Posts to hold two flat plates 8 mm apart in a small quadcopter, four per craft, so 800 a year. An M2 screw enters from each end along the post's axis, through a 2.2 mm hole in the plate, and reaches 3.5 mm in. Soft rubbery rings, as small as 5.7 mm outside, are pushed along the posts and must grip them all round, so leave at least 1 mm for the ring's wall. In a crash the upper plate is hit with 120 N, and one post might take all of it. Weight matters.

The rings want a round post, which suits turning from bar. A 5.7 mm ring with a 1 mm wall allows 3.7 mm at most. I take 3.5, which leaves 0.75 mm of metal outside an M2 thread.

The end faces carry the crash. Inside a 0.15 mm chamfer and outside the plate's 2.2 mm hole there are π/4 × (3.2² − 2.2²) = 4.2 mm² of contact. All 120 N on one post is 28 MPa, so ordinary 6061-T6 is ample.

The thread runs right through: one drilling and one tapping serve both ends, and the two screws still stop 1 mm apart. After parting off, the post is faced to 8 mm, because the four lengths decide whether the plates sit flat. The outer chamfers also help the soft rings start.

The model, in OpenSCAD:

```openscad
// Standoff.

$fn = 96;

GAP = 8;
POST_D = 3.5;
POST_CHAMFER = 0.15;
M2 = 2;

eps = 0.01;

module chamfered_post(d, h, c) {
    r = d / 2;
    rotate_extrude()
        polygon([
            [0, 0],
            [r - c, 0],
            [r, c],
            [r, h - c],
            [r - c, h],
            [0, h]
        ]);
}

difference() {
    chamfered_post(POST_D, GAP, POST_CHAMFER);
    translate([0, 0, -eps])
        cylinder(h = GAP + 2 * eps, d = M2);
}
```
